The right-hand equipment box needs a top, 20 a year. It keeps rain out and gives access from above.

Datum: x ahead of the rear axle, y outward from the frame plate, z above ground.
- The box's outer panel has its outer face at y = 330. Its upper edge is level at z = 1047 ahead of x = 820, rises to 1099 at x = 440 and stays there.
- In plan the panel turns in at x = 1795 and meets the frame near 2025. At the rear the top must run from (174, 330) to (40, 0).
- A cross wall of the box stands at x = 1449.
- Two 2 mm lids with M6 screws cover the access: x 282 to 428, y 60 to 280; and x 850 to 1975, y 25 to 314, narrowing with the front corner. Their 19 screws sit about 15 mm inside the edges.
- The oil tank's 76 mm filter head, at (978, 240), must lift out upward.

The top is one 3 mm sheet of S235, laser-cut and folded twice by about 8°, so that it follows the panel's edge up the ramp. Two shallow bends replace three separate plates and the seams where rain would enter.

Under the lids there are three openings. The rear one is 90 × 164 mm. The long front lid covers two, 538 mm and up to 415 mm long, both 230 mm wide. The 60 mm strip between them lies over the cross wall, which supports it and can be welded to it. The filter head passes through the first with at least 7 mm to spare.

The lids screw into clinch nuts from above, so nobody has to reach inside. The centres of their 8.7 mm holes stay at least 14 mm from the openings, enough metal to press the nuts in without bulging the edge.

Opening corners are rounded by 12 or 20 mm, so that cracks don't start there. The radii don't blunt the laser-cut edges: these must be deburred all round the openings, so that hands aren't cut.

CAD program (CadQuery, mm):

```python
"""Deck right.

x and z are the brief's. y is measured from the machine's middle, where the frame plate's outer face lies at 290.
The deck is drawn for the left side and mirrored, so the finished part lies at y = -290 to -620.
"""

import math
import cadquery as cq

FRAME_Y = 290
NOSE_X = 2025
DECK_Z, FENDER_Z = 1050, 1102  # top of the side boxes, front and rear
FENDER_X, DECK_X = 440, 820  # the ramp between the two
HOOD_Z = 1232
CLINCH = {4: (5.4, 7.9, 2), 6: (8.7, 11, 4)}  # self-clinching nuts: hole, body and its height
NUT_HOLE = CLINCH[6][0]


def pattern(us, vs):
    return [(u, v) for u in us for v in vs]


BOX_Y = 620
SHEET = 3
BEND = 4  # inner bend radius
BOX_REAR = 174
BOX_FRONT = 1795
WEDGE_X = 40  # where the deck runs out on the side plate
REAR_LID_SCREWS = pattern((296, 414), (364, 460, 556))
FRONT_LID_SCREWS = pattern((866, 1090, 1315, 1540, 1765), (328, 591)) + [(866, 460), (1862, 460), (1938, 328)]

# the underside's bends lie this far behind those of the top, so the ramp keeps its thickness
MITRE = SHEET * math.tan(math.atan2(FENDER_Z - DECK_Z, DECK_X - FENDER_X) / 2)


def plain_deck():
    # bent sheet, from the machine's middle outwards
    deck = (
        cq.Workplane("XZ")
        .polyline([
            (NOSE_X, DECK_Z),
            (DECK_X, DECK_Z),
            (FENDER_X, FENDER_Z),
            (WEDGE_X, FENDER_Z),
            (WEDGE_X, FENDER_Z - SHEET),
            (FENDER_X - MITRE, FENDER_Z - SHEET),
            (DECK_X - MITRE, DECK_Z - SHEET),
            (NOSE_X, DECK_Z - SHEET),
        ])
        .close()
        .extrude(-BOX_Y)
    )
    for x, z, radius in (
        (DECK_X, DECK_Z, BEND),
        (DECK_X - MITRE, DECK_Z - SHEET, BEND + SHEET),
        (FENDER_X, FENDER_Z, BEND + SHEET),
        (FENDER_X - MITRE, FENDER_Z - SHEET, BEND),
    ):
        deck = deck.edges(cq.selectors.NearestToPointSelector((x, BOX_Y / 2, z))).fillet(radius)

    # outline seen from above
    plan = (
        cq.Workplane("XY")
        .polyline([(WEDGE_X, FRAME_Y), (NOSE_X, FRAME_Y), (BOX_FRONT, BOX_Y), (BOX_REAR, BOX_Y)])
        .close()
        .extrude(HOOD_Z)
    )
    deck = deck.intersect(plan)

    # openings under the lids
    rear = cq.Workplane("XY").center(355, 460).rect(90, 164).extrude(HOOD_Z).edges("|Z").fillet(12)
    middle = cq.Workplane("XY").center(1151, 460).rect(538, 230).extrude(HOOD_Z).edges("|Z").fillet(20)
    front = (
        cq.Workplane("XY")
        .polyline([(1480, 345), (1895, 345), (1745, 575), (1480, 575)])
        .close()
        .extrude(HOOD_Z)
        .edges("|Z").edges("not >X").fillet(20)
        .edges("|Z").edges(">X").fillet(12)
    )
    deck = deck.cut(rear).cut(middle).cut(front)

    # holes for the lids' clinch nuts
    holes = (
        cq.Workplane("XY")
        .pushPoints(REAR_LID_SCREWS + FRONT_LID_SCREWS)
        .circle(NUT_HOLE / 2)
        .extrude(HOOD_Z)
    )
    return deck.cut(holes)


result = plain_deck().mirror("XZ")
```
